Under the upper run of a bakery conveyor, a bed must carry the belt and a 400 mm long tray of up to 20 kg. The roller axes are 2,020 mm apart, and the 90 mm rollers' tops are level with the bed's upper face. Five cross members, 4 mm thick and set to suit the bed's thickness, stand beneath it at 325, 675, 1,025, 1,375 and 1,725 mm from the discharge roller's axis. The bed is TIG-welded to them. The belt is 640 mm wide. Two guide strips hang from its underside, their inner faces 310 mm from the middle, and must not touch the bed. Crumbs and wet cloths are normal. One bed per machine makes 60 a year.

The belt rubs on this surface all day, so I want smooth, bare metal: cold-rolled stainless 304, 2 mm thick, laser-cut as one flat piece. A joint across the belt would catch crumbs.

The width is 614 mm, which leaves 3 mm beside each guide strip. The length is 1,904 mm, starting 52 mm from the discharge roller's axis. The corners are rounded to 6 mm in plan so that they can't dig into the belt. That alone would leave a square laser-cut edge at the infeed end, and the belt runs onto it over the bed's full width. So the upper edge is rounded to 1 mm all round, corners included, and the lower edge is deburred, both before the bed is welded in.

The tray weighs 0.5 N per mm of length. Between members 350 mm apart the sheet sags at most 5 x 0.5 x 350⁴ / (384 x 193,000 x 409) = 1.2 mm. The discharge end is the weak spot. It overhangs 273 mm and, clamped at the member, would drop 0.5 x 273⁴ / (8 x 193,000 x 409) = 4.4 mm under a full tray. If the member lets the sheet turn, that could reach 10 mm. Stress there is only 46 MPa, and the belt's tension helps, so I accept the sag and will check it under load.

The model, in CadQuery:

```python
"""Slider bed.

The origin is the middle of its underside, 1,004 mm from the discharge roller's axis; +X points away from that roller.
BED_X counts from the machine's middle, 880 mm from the same axis, and only gives the length here."""

import cadquery as cq

BED_X, BED_W, BED_T = (-828, 1076), 614, 2


def make_slider_bed():
    return (
        cq.Workplane("XY")
        .box(BED_X[1] - BED_X[0], BED_W, BED_T, centered=(True, True, False))
        .edges("|Z")
        .fillet(6)
        .faces(">Z")
        .edges()
        .fillet(1)  # the belt runs onto this edge at the infeed end; the lower edge is deburred
    )


result = make_slider_bed()
```
